The floor of a wardrobe drawer carries 10 kg of folded clothes, spread out, and is pushed in from the rear once front, sides and back are glued; 300 are needed a year. With depths from the drawer's face, the grooves that hold it are 6.5 mm high: the front's ends 11 mm back, and the sides' are 6 mm deep with 488.6 mm between their floors and 476.6 mm between the sides' inner faces. The back board stands over it, 6 mm above the grooves' lower edge, and ends 520 mm back; below the floor there are 21 mm of free height.

A 6 mm plywood sheet, gauged at no more than that, suits the grooves and passes under the back board. Held at the sides alone, it sees 100 x 476.6 / 8 = 5,960 Nmm over a section modulus of 508 x 6² / 6 = 3,050 mm³, about 2 MPa. With E = 5 GPa it would sag some 3 mm, far less than the 21 mm below it, and front and back support it as well.

It is 487.6 mm wide, 1 mm less than the space between the grooves' floors, so it slides in without binding in a box that is slightly out of true. It runs from 12 to 520 mm, 508 mm in all, stopping 1 mm short of the front groove's end and flush with the back board, to which it is glued. Glued all round, the sheet also keeps the drawer square. It needs only saw cuts.

The part in CadQuery (millimetres):

```python
"""Large drawer bottom."""

import cadquery as cq

WIDTH, CENTRE_BAY = 2000, 754
PLY = 18
BACK = 6
TONGUE = 9
TONGUE_LONG = 6
PANEL_PLAY = 1
GAP = 3
INNER_POST = 50
POST_LIP = 9
HALF = WIDTH / 2
POST_X = CENTRE_BAY / 2
OUTER_POST = INNER_POST - POST_LIP
TALL_INNER = POST_X + INNER_POST + GAP
TALL_OUTER = HALF - OUTER_POST - GAP
LARGE_W = TALL_OUTER - TALL_INNER
SLIDE = 500
SLIDE_THICK = 12.7
SLIDE_Y = PLY + 2
BOX_END = SLIDE_Y + SLIDE

box_width = LARGE_W + 2 * GAP - 2 * SLIDE_THICK
x = box_width - 2 * TONGUE - PANEL_PLAY
y = (PLY - TONGUE_LONG, BOX_END)

result = (
    cq.Workplane("XY", origin=(0, y[0], 0))
    .box(x, y[1] - y[0], BACK, centered=(True, False, False))
)
```
